Output member of a sail servo, 20,000 a year, with its top end in salt spray. Heights are from the lower bearing's underside, in mm.
- Two 6x13x3.5 ball bearings: one at 0 to 3.5, its inner ring on a fixed post; one from 9.7, its outer ring fixed.
- Driving pinion: 10 teeth, module 0.5, 20°, shift +0.4, hardened, 11.5 away, teeth from 2.3 to 6.9. Ratio 3.6:1.
- A 6x1.5 O-ring runs on the shaft at 14.5 to 16.1.
- Arms need the 25-tooth, 5.9 spline, 3.5 long, from 16.4, with an M2.6 thread.
- A sensor's coupler, 4.8 across with a flat 1.6 off axis, sits at 3.7 to 5.9.
- Fixed ribs, beyond radius 6.8 and above 6.8, must stop it 90° either side of neutral. Their faces lie 1 off the axis, on the pinion's side.
- Stall is 1.08 N m, with 142 N sideways at 21.8.
- Room: radius 9.5; above 6.9 a wheel leaves 3.4 on the pinion's side.

Gear, shaft, spline, stop and two sockets in one hard part would take many cuts from bar. Metal injection moulding forms them together in stainless 420. Afterwards the end is tapped, the part hardened, and the two bearing seats ground, the upper one on up to the spline, because the O-ring runs there. Hardened 420 can still pit in salt, so the part is passivated last and its top end greased before the arm goes on.

The lower bearing sits inside the hub, in a 12.99 mm seat with 1.2 mm of wall. Above it a D socket takes the coupler, with its flat opposite the stop lug, so the sensor is tied to the stops.

The gear has 36 teeth, shift −0.4, 4 mm wide. 120 N at the pitch radius gives about 210 MPa at the roots. The shaft is 6 mm; the side pull bends it at the upper bearing with 142 x 10.35 = 1,470 N mm, or 69 MPa. A 6.6 mm shoulder carries that bearing's inner ring and just passes the neighbouring wheel.

The stop lug stands 2.5 mm above the teeth at 7 mm radius and is 2 mm wide. It overlaps the ribs by 2 mm in height.

The model, in CadQuery:

```python
"""Output gear."""

import math
import cadquery as cq


class Gear:
    def __init__(self, module, teeth, shift, thinned=0.02, depth=2.25):
        self.module, self.teeth, self.shift = module, teeth, shift
        self.thinned, self.depth = thinned, depth


CREASE_R = 0.25
DRAFT = 0.5
LEAD_IN = 0.3
OUTPUT_WHEEL = Gear(0.5, 36, -0.4, 0.03)
SPLINE_TEETH, SPLINE_D, SPLINE_ROOT_D = 25, 5.9, 5.3  # the standard 25-tooth servo spline
PRESSURE_ANGLE = 20
SLIP = 0.02  # how far off the socket's top an edge is still picked for its fillet
BEARING_BORE = 6
BEARING_W = 3.5
BEARING_SEAT_D = 12.99
OUTPUT_Z, HUB_D, HUB_H, OUTPUT_FACE = 28.9, 15.4, 2.3, 4
SHOULDER_D = 6.6
SHOULDER_H = 9.7
SHOULDER_R = 0.3
SPLINE_L = 3.5
OUTPUT_L = 19.9
RING_RELIEF_D, RING_RELIEF_H = 10, 0.2
COUPLER_D = 4.8
COUPLER_FLAT = 1.6
COUPLER_H = 2.2
STOP_R = 7
STOP_L = 2.2
STOP_T = 2
STOP_H = 2.5
HORN_THREAD = 2.6
HORN_TAP_DRILL = 2.15
HORN_TAP_DEPTH = 6
HORN_DRILL_DEPTH = 7.5
COUPLER_Z = OUTPUT_Z + BEARING_W + RING_RELIEF_H


def level(z):
    return cq.Workplane("XY", origin=(0, 0, z))


def slope(angle):
    return math.tan(math.radians(angle))


def polar(radius, angle):
    return radius * math.cos(math.radians(angle)), radius * math.sin(math.radians(angle))


def rims(part, z, radius):
    """The round edges of that radius at that height."""
    return part.edges("%CIRCLE").filter(lambda e: abs(e.radius() - radius) < 0.01 and abs(e.Center().z - z) < 0.01)


def tip_d(gear):
    return gear.module * (gear.teeth + 2 + 2 * gear.shift)


def root_d(gear):
    return tip_d(gear) - 2 * gear.depth * gear.module


def half_tooth(gear, radius):
    """Half the angle that a tooth takes at that radius."""
    pitch_r, pressure = gear.module * gear.teeth / 2, math.radians(PRESSURE_ANGLE)
    thickness = gear.module * (math.pi / 2 + 2 * gear.shift * math.tan(pressure)) - gear.thinned
    roll = math.acos(min(1, pitch_r * math.cos(pressure) / radius))
    return math.degrees(thickness / (2 * pitch_r) + math.tan(pressure) - pressure - math.tan(roll) + roll)


def tooth_flank(gear):
    """One flank from root to tip as (radius, angle): three points on the root's fillet, then the involute."""
    root, tip, m = root_d(gear) / 2, tip_d(gear) / 2, gear.module
    start = max(m * gear.teeth / 2 * math.cos(math.radians(PRESSURE_ANGLE)), root + 0.4 * m)
    involute = [(r, half_tooth(gear, r)) for r in (start + (tip - start) * f for f in (0, 0.1, 0.3, 0.6, 1))]
    return [(root + up * m, involute[0][1] + math.degrees(out * m / root)) for up, out in ((0, 0.3), (0.14, 0.09))] + involute


def toothed(gear, z):
    """A spur gear's outline at that height, with a tooth on +x."""
    flank, step = tooth_flank(gear), 360 / gear.teeth
    (root, foot), tip = flank[0], flank[-1][0]
    outline = level(z).moveTo(*polar(root, -foot))
    for at in (step * k for k in range(gear.teeth)):
        rise = [polar(r, at - a) for r, a in flank]
        fall = [polar(r, at + a) for r, a in reversed(flank)]
        outline = (
            outline.threePointArc(rise[1], rise[2])
            .spline(rise[3:], includeCurrent=True)
            .threePointArc(polar(tip, at), fall[0])
            .spline(fall[1:5], includeCurrent=True)
            .threePointArc(fall[5], fall[6])
            .threePointArc(polar(root, at + step / 2), polar(root, at + step - foot))
        )
    return outline.close()


def spline_corners():
    """The serration of shaft and horn, with a tooth on +x."""
    tooth = [(SPLINE_ROOT_D / 2, -0.42), (SPLINE_D / 2, -0.1), (SPLINE_D / 2, 0.1), (SPLINE_ROOT_D / 2, 0.42)]
    return [polar(r, 360 * (k + part) / SPLINE_TEETH) for k in range(SPLINE_TEETH) for r, part in tooth]


def flatted(d, flat):
    """A D section: a circle with one flat, that far from its centre toward -x."""
    half = math.sqrt((d / 2) ** 2 - flat**2)
    return cq.Workplane("XY").moveTo(-flat, -half).threePointArc((d / 2, 0), (-flat, half)).close()


def drill_point(d):
    return d / 2 / slope(59)


def drilled(d, depth):
    """A blind hole that hangs under z = 0 and ends in the drill's point."""
    return (
        cq.Workplane("XZ")
        .polyline([(0, 0), (0, -depth - drill_point(d)), (d / 2, -depth), (d / 2, 0)])
        .close()
        .revolve(360, (0, 0, 0), (0, 1, 0))
    )


def output_moulding():
    """All that the output gear takes from its mould: hub, teeth, stop lug, shaft, spline and the coupler's socket."""
    journal_top, gear_top, socket_top = OUTPUT_L - SPLINE_L, HUB_H + OUTPUT_FACE, COUPLER_Z + COUPLER_H - OUTPUT_Z
    stop = level(gear_top).center(STOP_R, 0).rect(STOP_L, STOP_T).extrude(STOP_H).edges("|Z").fillet(CREASE_R)
    gear = (
        level(0)
        .circle(HUB_D / 2)
        .extrude(HUB_H)
        .union(toothed(OUTPUT_WHEEL, HUB_H).extrude(OUTPUT_FACE))
        .union(level(gear_top).circle(SHOULDER_D / 2).extrude(SHOULDER_H - gear_top, taper=DRAFT))
        .union(stop)
    )
    gear = rims(gear, gear_top, SHOULDER_D / 2).fillet(SHOULDER_R)
    lead_in = (
        cq.Workplane("XZ")
        .polyline([
            (SPLINE_D / 2 - 2 * LEAD_IN, OUTPUT_L + LEAD_IN),
            (SPLINE_D / 2 + LEAD_IN, OUTPUT_L - 2 * LEAD_IN),
            (SPLINE_D / 2 + LEAD_IN, OUTPUT_L + LEAD_IN),
        ])
        .close()
        .revolve(360, (0, 0, 0), (0, 1, 0))
    )
    gear = (
        gear.union(level(0).circle(BEARING_BORE / 2).extrude(journal_top))
        .union(level(journal_top).polyline(spline_corners()).close().extrude(SPLINE_L))
        .cut(lead_in)
    )
    # Seat of the lower bearing, and the coupler's socket, whose flat lies opposite the stop lug
    gear = gear.cut(level(0).circle(BEARING_SEAT_D / 2).extrude(BEARING_W))
    gear = gear.cut(level(0).circle(RING_RELIEF_D / 2).extrude(BEARING_W + RING_RELIEF_H))
    gear = rims(gear, 0, BEARING_SEAT_D / 2).chamfer(LEAD_IN)
    gear = gear.cut(flatted(COUPLER_D, COUPLER_FLAT).extrude(socket_top))
    return gear.edges().filter(lambda e: abs(e.Center().z - socket_top) < SLIP).fillet(SHOULDER_R)


result = (
    output_moulding()
    # thread for the horn screw
    .cut(level(OUTPUT_L).circle(HORN_THREAD / 2).extrude(-HORN_TAP_DEPTH))
    .cut(drilled(HORN_TAP_DRILL, HORN_DRILL_DEPTH).translate((0, 0, OUTPUT_L)))
)
```
